A robot's curved front door slides 290 mm down and up. This part links its left side to a rail carriage and a drive belt, both behind the corner. 2,000 a year.

Datum: robot's middle (x outward, here to the left as seen from the front), its front face (depth rearward), carriage middle.

- Door: M3 inserts at x 100 and 118, depth 7, heights ±130.
- Carriage: face at x 189.5, looking outward; M3 at depths 152.5 and 167.5, heights ±8.
- Belt clamp: on the inner side, two M3 at depth 180.8, heights 123 and 137. Its belt slot, at depth 189.3, is open toward the part, which has to close it.
- Fixed edges at x 188, depths 71.5 to 90.5, and x 193, depths 71.5 to 101.5; pass between them with at least 1 mm each side. Spacers 15 across join them at depth 82: one 155 above the carriage at the top of travel, one 155 below it at the bottom.
- Corner: the body's outline has a 72 mm radius. A second door passes 13 mm inside that outline.
- Pulleys, 28 across, at depth 202: one 160 above the carriage at the top of travel, one 100 above it at the bottom.
- A hand may force the door with 141 N, all on this side.

The fixed edges leave 5 mm, so the part has to be thin there: 2 mm steel, with 1.5 mm free on each side. It is laser cut, its arms are rolled round the corner at 61.5 mm inside radius, and it is blackened, which adds hardly any thickness.

Thin sheet is still stiff on edge. A 50 mm web, 290 mm tall, lies on the carriage, and two arms 30 mm high run from its ends to the door's inserts. With 141 N on two arms and 117 mm from web to door, bending is 70 × 117 / 300 = 27 MPa. The inserts also sit about 80 mm inboard, which twists the arms; the door, held at both sides, has to resist that, so it needs a load test.

Pulling the door outward is worse, since it bends the 2 mm. S355 takes roughly 87 N an arm before it stays bent, S235 about 58 N, so I choose S355.

The belt clamp sits on a short tongue at the top only. At both ends of travel it clears the pulleys by about 3 mm; a tongue lower down would run into the bottom one.

The part in CadQuery (millimetres):

```python
"""Upper left carrier, at the top of its travel.

The origin is on the floor under the robot's middle, 245 behind the front face and 767 below the carriage's middle.
The part is drawn on the right, at +x, and mirrored to the left, at -x.
"""

import math
import cadquery as cq

WIDTH, DEPTH, CORNER = 400, 490, 72
CX, CY = WIDTH / 2 - CORNER, DEPTH / 2 - CORNER  # centres of the corner arcs
FACE_Y = DEPTH / 2
SIDES = (1, -1)
INSET = {"upper": 0, "lower": 13}
CARRIER_T, CARRIER_H, CARRIER_ARM, CARRIER_OFF = 2, 290, 30, 7  # CARRIER_OFF: from the door's face to the carrier
CARRIER_X = {"upper": 189.5, "lower": 178}  # the inner face, which lies on the carriage
CARRIER_Z = {"upper": 622, "lower": 332}
DOOR_SCREW_X = (100, 118)
RAIL_Y = {"upper": -85, "lower": -160}
CARRIAGE_HOLES = (16, 15)
BELT_BEHIND = 42
BELT_PITCH = 2
PULLEY_TEETH = 40
PITCH_R = PULLEY_TEETH * BELT_PITCH / (2 * math.pi)
CLAMP_SCREW = (8.5, 7)  # ahead of the belt, above and below the clamp's middle
CLEAR = {3: 3.4, 4: 4.5, 5: 5.5, 6: 6.6}


def corners(x, y):
    return [(i * x, j * y) for j in (-1, 1) for i in SIDES]


def shaft_y(door):
    return RAIL_Y[door] + BELT_BEHIND


def arms_z(door):
    return [CARRIER_Z[door] + CARRIER_ARM / 2, CARRIER_Z[door] + CARRIER_H - CARRIER_ARM / 2]


def side_cut(start, end, radius):
    """A body across the right half of the robot, with a rounded rectangle between these (y, z) as its side view."""
    (y0, z0), (y1, z1) = start, end
    return (
        cq.Workplane("YZ")
        .center((y0 + y1) / 2, (z0 + z1) / 2)
        .rect(y1 - y0, z1 - z0)
        .extrude(WIDTH * 0.6)
        .edges("|X")
        .fillet(radius)
    )


def carriage_screws(door):
    return [(RAIL_Y[door] + y, CARRIER_Z[door] + CARRIER_H / 2 + z) for z, y in corners(CARRIAGE_HOLES[0] / 2, CARRIAGE_HOLES[1] / 2)]


def clamp_screws(door):
    return [(shaft_y(door) - PITCH_R - CLAMP_SCREW[0], arms_z(door)[1] + s * CLAMP_SCREW[1]) for s in SIDES]


door = "upper"

x, y, z = CARRIER_X[door], INSET[door] + CARRIER_OFF - FACE_Y, CARRIER_Z[door]  # inner side face, outer front face, bottom
tongue, web = shaft_y(door) - PITCH_R + 5, (max(RAIL_Y[door] - 35, 1 - CY), RAIL_Y[door] + 15)
end = DOOR_SCREW_X[0] - 8
bend_y = y + CARRIER_T + x - CX  # centre of the bend, at x = CX

carrier = (
    cq.Workplane("XY", origin=(0, 0, z))
    .moveTo(end, y)
    .lineTo(CX, y)
    .tangentArcPoint((x + CARRIER_T, bend_y), relative=False)
    .lineTo(x + CARRIER_T, tongue)
    .lineTo(x, tongue)
    .lineTo(x, bend_y)
    .tangentArcPoint((CX, y + CARRIER_T), relative=False)
    .lineTo(end, y + CARRIER_T)
    .close()
    .extrude(CARRIER_H)
)
carrier = carrier.cut(side_cut((-FACE_Y, z + CARRIER_ARM), (web[0], z + CARRIER_H - CARRIER_ARM), 0.9))
carrier = carrier.cut(side_cut((web[1], z - 9), (0, z + CARRIER_H - CARRIER_ARM), 3))

side_holes = (
    cq.Workplane("YZ")
    .pushPoints(carriage_screws(door) + clamp_screws(door))
    .circle(CLEAR[3] / 2)
    .extrude(WIDTH / 2)
)
door_holes = (
    cq.Workplane("XZ")
    .pushPoints([(u, w) for u in DOOR_SCREW_X for w in arms_z(door)])
    .circle(CLEAR[3] / 2)
    .extrude(FACE_Y)
)
carrier = carrier.cut(side_holes).cut(door_holes)

result = carrier.mirror("YZ")
```
